- Holds 16 L of pesticide under a spraying drone, and carries its battery and pump.
- Datum: the middle, level with the tops of two 20 mm cross tubes at y ±75 that it rests on; y rearward, z up.
- Hold-down lugs: M5, facing up, at (±158.3, ±33, 78).
- Battery plate, 204 × 236 mm: M4 at (±94, −108 and 92, 124). The battery enters from the rear.
- Underneath, M4 at z 0: pump (±31, 132 and 188), flow meter (−107 and −61, −118).
- Radar on the front: M4 at (±14, −215, 20).
- Outlet: 32 mm hole, 46 mm flange, at (0, 0, −23).
- Screw cap: 84 mm neck, 6 mm pitch, at y −200, top at z 157.
- Legs' inner faces: x ±188 at z 48, leaning inward 24° upward.
- 2 g landings; vented. 200 a year, cheap tooling.

The tank must be hollow, closed and resistant to pesticide, at a quantity that can't pay for a blow mould. Rotationally moulded HDPE suits that, with a 2.8 mm wall and generous corner radii so that the powder covers them evenly.

The sides narrow upward to follow the leaning legs. A well in the top, 212 mm wide at its floor and open to the rear, takes the battery plate and lets the battery slide in. Four niches lower the lug seats to their height. Raised parts of the mould form the well and the niches, and the HDPE would shrink tight on them if the walls stood upright. Such faces need 1 to 2° of draft, so these walls open upward by 2° a side.

A shallow gutter stiffens the floor and leads to a conical sump, which falls from 120 mm across to a 52 mm flat for the outlet's flange. The sump fits between the cross tubes.

Each brass insert sits in a blind pocket with the wall carried round it, so no screw opens a leak path. The front has two further pockets at x ±42. The neck's mouth is 74 mm wide, and its thread is moulded with two turns.

CAD program (CadQuery, mm):

```python
"""Tank. Here z counts from the ground: the brief's z 0, the tops of the cross tubes, is z 167."""

import math
import cadquery as cq

INSERTS, INSERT_ROOM = {4: 8, 5: 10}, 2  # lengths of the brass inserts, and the room below them; their knurl stands 0.5 over the pocket of d + 1
TUBE_D = 20
SKID_X = 287
FOAM_D = 34
SKID_Z = FOAM_D / 2
SPLAY = 24
CROSS_Z = 157
TOP_RAIL_Z = 250
LUG_REACH = 25
LUG_FOOT = (-5, 1)
LUG_Y = 33
TANK_WALL, TANK_EDGE, TANK_ROUND = 2.8, 16, 6
GUTTER = (108, 26, 4)  # stiffens the floor and drains it to the sump: half its length, radius, depth
TANK_FLOOR = CROSS_Z + TUBE_D / 2
TANK_DECK = 315
TANK_HALF = 183
TANK_SECTION = [(128, TANK_FLOOR), (TANK_HALF, 182), (TANK_HALF, 215), (138, TANK_DECK)]  # x, z
TANK_PLAN = [(70, -215), (TANK_HALF, -108), (TANK_HALF, 150), (85, 248)]  # x, y
TANK_PROFILE = [(-215, TANK_FLOOR), (-215, 245), (-137, TANK_DECK), (188, TANK_DECK), (248, 255), (248, TANK_FLOOR)]  # y, z
WELL_HALF, WELL_FRONT, WELL_Z, NICHE_X, NICHE_W = 106, -132, 291, 146, 26  # at the floors of well and niches
TANK_DRAFT = 2  # their walls open upward by so many degrees, so that the shrinking HDPE comes off the mould
FILLER_Y, TURRET_D, TURRET_TOP, TURRET_BLEND, CHIN = -200, 104, 304, 12, [(-215, 208), (-252, 265)]
NECK_D = 84
NECK_TOP = 324
FILLER_D = 74
NECK_PITCH, RIB_Z, RIB_H, RIB_W, RIB_TURNS = 6, 310, 2, (3.2, 2.2), 2  # the moulded thread: its start, height, foot and crest
SUMP_D = 120
SUMP_FLAT = 52
SUMP_Z = 144
SUMP_HOLE = 32
NOSE_INSERTS = [(x, 187) for x in (-42, -14, 14, 42)]  # the inner two carry the radar
BATTERY_Y = -8
TRAY_SCREWS = [(x, BATTERY_Y + y) for x in (-94, 94) for y in (-100, 100)]
PUMP_Y, PUMP_SCREWS = 160, [(x, y) for x in (-31, 31) for y in (-28, 28)]
METER_AT = (-84, -118)
METER_SCREW = 23
cos, tan = (lambda a, f=f: f(math.radians(a)) for f in (math.cos, math.tan))


def mirrored(half):
    """A closed outline from its half on the +x side."""
    return [*half, *((-x, y) for x, y in reversed(half))]


def grown(body, amount):
    """The body with all its faces moved outward, or inward by a negative amount."""
    shells = sorted(body.solids().val().shell([], amount).Shells(), key=lambda shell: shell.Area())
    return cq.Workplane(obj=cq.Solid.makeSolid(shells[-1 if amount > 0 else 0]).clean())


def corners(body, hollow, angle):
    """The edges where two faces meet in an inside or an outside corner of at least this angle."""
    def is_corner(edge):
        at = edge.positionAt(0.5)
        normals = [face.normalAt(at) for face, edges in faces if edge in edges]
        return (len(normals) == 2 and normals[0].dot(normals[1]) < cos(angle)
                and solid.isInside(at + (normals[0] - normals[1]).normalized() * 0.2) == hollow)
    solid = body.solids().val()
    faces = [(face, set(face.Edges())) for face in solid.Faces()]
    return body.edges().filter(is_corner)


def leg_x(z):
    return SKID_X - (z - SKID_Z) * tan(SPLAY)


NOSE_Y = TANK_PLAN[0][1]
LUG_X, LUG_SEAT = leg_x(TOP_RAIL_Z) - LUG_REACH, TOP_RAIL_Z + LUG_FOOT[0]
TANK_INSERTS = ([(5, (s * LUG_X, y, LUG_SEAT), (0, 0, 1)) for s in (-1, 1) for y in (-LUG_Y, LUG_Y)]
                + [(4, (x, y, WELL_Z), (0, 0, 1)) for x, y in TRAY_SCREWS]
                + [(4, (x, PUMP_Y + y, TANK_FLOOR), (0, 0, -1)) for x, y in PUMP_SCREWS]
                + [(4, (METER_AT[0] + s * METER_SCREW, METER_AT[1], TANK_FLOOR), (0, 0, -1)) for s in (-1, 1)]
                + [(4, (x, NOSE_Y, z), (0, -1, 0)) for x, z in NOSE_INSERTS])


def rounded_box(x, y, z, grow, corner):
    """A box between limits, grown all round; its sides open upward from the floor by the draft."""
    (x0, x1), (y0, y1), (z0, z1) = map(sorted, (x, y, z))
    def size(up):
        out = grow + up * tan(TANK_DRAFT)
        return x1 - x0 + 2 * out, y1 - y0 + 2 * out
    return (
        cq.Workplane("XY", origin=((x0 + x1) / 2, (y0 + y1) / 2, z0 - grow))
        .rect(*size(-grow))
        .workplane(offset=z1 - z0 + 2 * grow)
        .rect(*size(z1 - z0 + grow))
        .loft(ruled=True)
        .edges().fillet(corner + grow)
    )


def coil(section, pitch, z, turns):
    """Right-handed turns about z of a section of (radius, height) points; the first passes +x at the height z."""
    helix = cq.Wire.makeHelix(pitch, pitch, section[0][0])
    turn = cq.Workplane("XZ").polyline(section).close().sweep(helix, isFrenet=True)
    turn = turn.rotate((0, 0, 0), (0, 0, 1), -45)
    return [turn.translate((0, 0, z + (k - 1 / 8) * pitch)) for k in range(turns)]


def tank_hull():
    """The body, with the filler's turret blended into its nose."""
    (y0, z0), (y1, z1) = CHIN
    below_chin = (
        cq.Workplane(cq.Plane((0, y0, z0), (1, 0, 0), (0, z1 - z0, y0 - y1)))
        .rect(400, 400)
        .extrude(-200)
    )
    turret = (
        cq.Workplane("XY", origin=(0, FILLER_Y + 50, z0 - 20))
        .slot2D(100 + TURRET_D, TURRET_D, 90)
        .extrude(TURRET_TOP - z0 + 20)
        .cut(below_chin)
    )
    turret = corners(turret, False, 3).filter(lambda e: e.Center().z > z0).fillet(TANK_ROUND)

    section = (
        cq.Workplane("XZ").polyline(mirrored(TANK_SECTION)).close()
        .offset2D(-TANK_EDGE, "intersection").extrude(300, both=True)
    )
    plan = (
        cq.Workplane("XY").polyline(mirrored(TANK_PLAN)).close()
        .offset2D(-TANK_EDGE, "intersection").extrude(400)
    )
    profile = (
        cq.Workplane("YZ").polyline(TANK_PROFILE).close()
        .offset2D(-TANK_EDGE, "intersection").extrude(300, both=True)
    )
    body = grown(section.intersect(plan).intersect(profile), TANK_EDGE).union(turret)
    return corners(body, True, 10).fillet(TURRET_BLEND)


HULL = tank_hull()


def tank_body(inset):
    """The tank's outside, or with an inset its room."""
    body = grown(HULL, -inset) if inset else HULL
    body = body.cut(rounded_box((-WELL_HALF, WELL_HALF), (WELL_FRONT, 320), (WELL_Z, 360), inset, 4))
    for s in (-1, 1):
        for y in (-LUG_Y, LUG_Y):
            body = body.cut(rounded_box((s * NICHE_X, s * 220), (y - NICHE_W / 2, y + NICHE_W / 2), (LUG_SEAT, 360), inset, 3))
    body = corners(body, False, 3).fillet(TANK_ROUND - inset)

    half, r, deep = GUTTER
    z, r = TANK_FLOOR + r - deep, r - inset
    gutter = (
        cq.Workplane("XY", origin=(0, 0, z))
        .moveTo(-half - r, 0)
        .threePointArc((-half - r * cos(45), -r * cos(45)), (-half, -r))
        .lineTo(half, -r)
        .threePointArc((half + r * cos(45), -r * cos(45)), (half + r, 0))
        .close()
        .revolve(360, (0, 0), (1, 0))
    )
    neck = (
        cq.Workplane("XY", origin=(0, FILLER_Y, TURRET_TOP - 10))
        .circle(NECK_D / 2 - inset)
        .extrude(NECK_TOP - inset - TURRET_TOP + 10)
    )
    slope = (TANK_FLOOR - SUMP_Z) / (SUMP_D - SUMP_FLAT) * 2
    r, z = SUMP_FLAT / 2 - inset * math.tan(math.atan(slope) / 2), SUMP_Z + inset
    sump = (
        cq.Workplane("XZ")
        .polyline([(0, z), (r, z), (r + 30 / slope, z + 30), (0, z + 30)])
        .close()
        .revolve(360, (0, 0), (0, 1))
    )
    body = body.union(gutter).union(neck).union(sump)

    if inset:  # the wall keeps its thickness round the inside corners
        body = corners(body, True, 45).fillet(inset - 0.2)
    else:
        r, (foot, crest) = NECK_D / 2, (w / 2 for w in RIB_W)
        for turn in coil([(r - 1, -foot - 0.25), (r + RIB_H, -crest), (r + RIB_H, crest), (r - 1, foot + 0.25)], NECK_PITCH, RIB_Z, RIB_TURNS):
            body = body.union(turn.translate((0, FILLER_Y, 0)))

    over = 0.9 * inset  # the powder lies thinner on the pins
    for size, length in INSERTS.items():
        r = (size + 1) / 2 + over
        pocket = cq.Workplane("XY").circle(r).extrude(length + INSERT_ROOM + over, both=True)
        if inset:
            pocket = (
                pocket.edges("%CIRCLE").fillet(over)
                .union(cq.Solid.makeCone(r, r + 1.5, 1.5, pnt=cq.Vector(0, 0, -inset - 1)))
            )
        pocket = pocket.solids().val()
        body = body.cut(cq.Compound.makeCompound(
            [pocket.moved(cq.Location(cq.Plane(at, normal=out))) for d, at, out in TANK_INSERTS if d == size]))
    return body


def make_tank():
    filler = cq.Workplane("XY", origin=(0, FILLER_Y, NECK_TOP)).circle(FILLER_D / 2).extrude(-2 * TANK_WALL)
    drain = cq.Workplane("XY", origin=(0, 0, SUMP_Z)).circle(SUMP_HOLE / 2).extrude(TANK_WALL)
    return tank_body(0).cut(tank_body(TANK_WALL)).cut(filler).cut(drain)


result = make_tank()
```
